Rocking shaft of a three-pole contactor. It turns 5° and back, 200,000 times. x counts from midway between its bearings, to the right.

- Bearings: plastic bushes of 20 bore, from 144.5 to 166 on each side. Their flanges face inward and keep the shaft in place endways.
- Carrier for magnet armature and contacts: a slot 25.6 high, open to the front, with upright M8 bolts at x = −33, 0 and 33. It must not slip round.
- Springs push the carrier rearward with up to 2 × 740 N. Any bow of the shaft alters the contacts' travel.
- Right end: a crank 6.35 thick starts at x = 243. Its 20 mm bore has level flats 14.05 apart, above and below the axis, and it is held from the right.
- Front face, x = −97: a switch arm on an M6 screw, with two 3 mm dowels diagonally across it, one 6 to the left and 8 down, the other 6 to the right and 8 up. It must not swivel.
- The shaft needs an earth lead.
- 400 a year.

Everything on this shaft must keep its angle, so I start from 25.4 mm square bar in C45. The square fills the carrier's slot and drives it without a key, and its flat front takes the switch arm.

Only the ends are turned, to 19.95 for the 20 mm bushes. The square stops at 144 on each side, and its shoulders run against the bush flanges with 0.5 of play at each.

If the springs' whole thrust acts in the middle, each bush carries 740 N at 155 mm, or 115 N·m. At the 8.4 mm bolt hole the section modulus is about 2,630 mm³, which gives 44 MPa. The bow is about 0.13 mm.

The crank sits on milled flats 14 apart and 6.05 long. That is 0.3 less than its thickness, so a washer on the M6 end screw clamps the crank and not the shaft.

Reamed holes take the arm's dowels. An M6 thread at x = +97 takes the earth lead, since plastic bushes insulate the shaft. Phosphate protects the steel.

The part in OpenSCAD (millimetres):

```openscad
// Shaft.

$fn = 96;

PLATE = 6.35;
THREAD = 6;
THREAD_PITCH = 1;
TAP_DRILL = 5;
SQUARE = 25.4;
SQUARE_X = 144;
JOURNAL_D = 20;
JOURNAL_END = 188;
JOURNAL_PLAY = 0.05;
SHAFT_THREAD_L = 17;
SHAFT_FLATS_L = PLATE - 0.3;
CLAMP_BOLT_X = [-33, 0, 33];
CLAMP_HOLE = 8.4;
ARM_THREAD_L = 12;
LEVER_X = 243;
CRANK_FLATS = 14;
ARM_X = -97;
// two stand across the screw from each other, and keep the arm from swivelling
ARM_DOWEL = 3;
ARM_DOWEL_AT = [6, 8];
ARM_DOWEL_DEPTH = 6;
SIDES = [-1, 1];

journal = JOURNAL_D - JOURNAL_PLAY;
end = LEVER_X + SHAFT_FLATS_L;
end_chamfer = 0.5;
eps = 0.01;

// A round bar along z with both ends chamfered.
module chamfered_bar(diameter, length, c) {
    r = diameter / 2;
    rotate_extrude()
        polygon([[0, 0], [r - c, 0], [r, c], [r, length - c], [r - c, length], [0, length]]);
}

// The room of a tapped hole along z: the tap drill goes two pitches deeper and ends in its point.
module blind_thread(length) {
    core = TAP_DRILL / 2;
    floor_z = length + 2 * THREAD_PITCH;
    rotate_extrude()
        polygon([
            [0, -eps], [THREAD / 2, -eps], [THREAD / 2, length],
            [core, length], [core, floor_z], [0, floor_z + 0.6 * core]
        ]);
}

// A blind hole along z that ends in the drill's point.
module reamed(diameter, depth) {
    rotate_extrude()
        polygon([
            [0, -eps], [diameter / 2, -eps], [diameter / 2, depth],
            [0, depth + 0.3 * diameter]
        ]);
}

difference() {
    union() {
        cube([2 * SQUARE_X, SQUARE, SQUARE], center = true);
        translate([-JOURNAL_END, 0, 0])
            rotate([0, 90, 0])
                chamfered_bar(journal, JOURNAL_END + end, end_chamfer);
    }

    // flats for the crank
    for (s = SIDES)
        translate([LEVER_X, -SQUARE / 2, s > 0 ? CRANK_FLATS / 2 : -SQUARE])
            cube([SHAFT_FLATS_L + eps, SQUARE, SQUARE - CRANK_FLATS / 2]);

    // thread in the shaft's end
    translate([end, 0, 0])
        rotate([0, -90, 0])
            blind_thread(SHAFT_THREAD_L);

    // threads for the switch arm and the earth lead
    for (s = SIDES)
        translate([s * ARM_X, -SQUARE / 2, 0])
            rotate([-90, 0, 0])
                blind_thread(ARM_THREAD_L);

    // arm dowels
    for (s = SIDES)
        translate([ARM_X + s * ARM_DOWEL_AT[0], -SQUARE / 2, s * ARM_DOWEL_AT[1]])
            rotate([-90, 0, 0])
                reamed(ARM_DOWEL, ARM_DOWEL_DEPTH);

    // clamp bolts
    for (x = CLAMP_BOLT_X)
        translate([x, 0, 0])
            cylinder(d = CLAMP_HOLE, h = SQUARE + 2 * eps, center = true);
}
```
